- Joins one finger of a robot hand to the palm frame. 1,200 a year.
- Datum: centre of the knuckle axis; x along it, y to the palm, z to the fingertip.
- Finger: tongue 11.1 wide, radius 3.6, turning 0 to 90° toward the palm. Its shoulders, wider than the tongue, begin at z = 4. Open, its heel stops at z = -1.9, behind y = -3.9. Closed, its core reaches z = -7.2, its rubber -8.4.
- Pin: 2 mm, 14.5 long under the head, M2 at the +x end.
- Return spring: coil 5 wide; one 6.5 leg along -z bears at y = -2.9.
- Cord: along z at y = 8, 160 N, through an eyelet 3.2 x 4.
- Frame: face y = -5.2, z = -15.5 to -9.3, between lips 14.54 apart; two M2 screws at x = ±4.5, z = -12.9, entering 5.5.
- Palm cover opening: 15.1 wide, up to y = 10.8.
- Load: 25 N backwards at z = 39.

The backward push sets the strength. It puts 25 x 39 = 975 N mm on the stop, about 4.5 mm behind the axis, so some 217 N press on the top of a back wall 1.3 mm thick. Even on half the wall's width that is only 29 MPa, which 6061 would bear too; I mill the block from 7075 for a wide margin, and anodise it.

The slot is 11.5 mm wide, which leaves 1.5 mm ears in a 14.5 mm block. The pin passes the 217 N on to both, so each ear carries 109 N on 1.5 x 2 mm, 36 MPa. The slot goes down to z = -7.6 for the closed finger, and the palm side steps back to z = -8.8, 0.4 mm clear of its rubber. A 5.4 mm channel seats the spring's leg.

The eyelet sits in a 3.25 mm bore from the finger side, with a 2 mm hole behind it as its shoulder. The push tips the block about the frame's edge at z = -9.3, so the screws share 25 x 48.3 / 3.6 = 335 N. They get threads 7.2 mm deep. One 1.2 mm hole enters the back at z = -3.4, opens into the slot and lets oil in. A second one below it, at z = -9.9, would end blind in the solid with the frame over its mouth and do nothing, so I drill only the one.

The part in CadQuery (millimetres):

```python
"""Knuckle block."""

import cadquery as cq

PIN_D = 2
PIN_THREAD = 2
HOOD_Y = -3.9
FORK_END = -4.9
FORK_STEP_Y = 0.5
KNUCKLE_W = 11.5
CORNER = 1.6
OIL_D = 1.2
WIRE = 0.6
COIL_R = 2.6
LEG = 6.5
CHANNEL_W, SEAT_Y = 5.4, -COIL_R - WIRE / 2  # the spring's leg lies on the floor of this channel
LINER_HOLE = 3.25
LINER_L = 4
CORD_HOLE = 2
BLOCK_W, BLOCK_BACK, BLOCK_PALM, BLOCK_END, BLOCK_STOP, BLOCK_STEP = 14.5, -5.2, 10.5, -15.5, -1.9, -8.8
BLOCK_EAR_R, BLOCK_EAR_AT, BLOCK_RELIEF, BLOCK_HOLE_Z = 4.4, (-0.8, -0.8), 7.6, -3.4  # the oil hole opens into the slot
BLOCK_SCREWS, BLOCK_TAP, BLOCK_HOLE_END = [(-4.5, -12.9), (4.5, -12.9)], 7.2, 3
CASE_Z = (-6.2, 5.3)
CORD_Z = 9.3
DECK_Y = -7.5
FINGER_Y = DECK_Y - CASE_Z[0]
LINER_Y = FINGER_Y + CORD_Z


def channel(width, floor, start, end):
    """A pocket from the palm side."""
    return (
        cq.Workplane("XZ", origin=(0, floor, (start + end) / 2))
        .rect(width, end - start)
        .extrude(floor - 25)
        .edges("|Y")
        .fillet(CORNER)
    )


def knuckle_fork(body):
    """Slot, spring seat and pin holes of a knuckle. The top of the back wall is the finger's stop."""
    stop = (
        cq.Workplane("XZ", origin=(0, 0, (BLOCK_STOP + 10) / 2))
        .rect(KNUCKLE_W, 10 - BLOCK_STOP)
        .extrude(10)
    )
    return (
        body.cut(channel(KNUCKLE_W, HOOD_Y, FORK_END, 10))
        .cut(channel(KNUCKLE_W, FORK_STEP_Y, -BLOCK_RELIEF, 10))
        .cut(stop)
        .cut(channel(CHANNEL_W, SEAT_Y, -LEG - 1.1, 0))
        .cut(cq.Workplane("YZ").circle(PIN_D / 2).extrude(-10))
        .cut(cq.Workplane("YZ").circle(PIN_THREAD / 2).extrude(10))
        .faces("<X")
        .edges(cq.selectors.RadiusNthSelector(0))
        .chamfer(0.15)
    )


def knuckle_body():
    front, level = BLOCK_EAR_AT[0] + BLOCK_EAR_R, BLOCK_EAR_AT[1]
    return (
        cq.Workplane("YZ")
        .moveTo(BLOCK_BACK, BLOCK_END)
        .lineTo(BLOCK_PALM, BLOCK_END)
        .lineTo(BLOCK_PALM, BLOCK_STEP)
        .lineTo(front + 2.1, BLOCK_STEP)
        .tangentArcPoint((front, BLOCK_STEP + 2.1), relative=False)
        .lineTo(front, level)
        .threePointArc((BLOCK_EAR_AT[0], level + BLOCK_EAR_R), (BLOCK_BACK, level))
        .close()
        .extrude(BLOCK_W / 2, both=True)
    )


liner = cq.Workplane("XY", origin=(0, LINER_Y, BLOCK_STEP)).circle(LINER_HOLE / 2).extrude(-LINER_L)
cord = cq.Workplane("XY", origin=(0, LINER_Y, BLOCK_STEP)).circle(CORD_HOLE / 2).extrude(BLOCK_END - BLOCK_STEP)

back = cq.Workplane("XZ", origin=(0, BLOCK_BACK, 0))
oil = back.center(0, BLOCK_HOLE_Z).circle(OIL_D / 2).extrude(BLOCK_BACK - BLOCK_HOLE_END)
screws = back.pushPoints(BLOCK_SCREWS).circle(2 / 2).extrude(-BLOCK_TAP)

result = knuckle_fork(knuckle_body()).cut(liner).cut(cord).cut(oil).cut(screws)
```
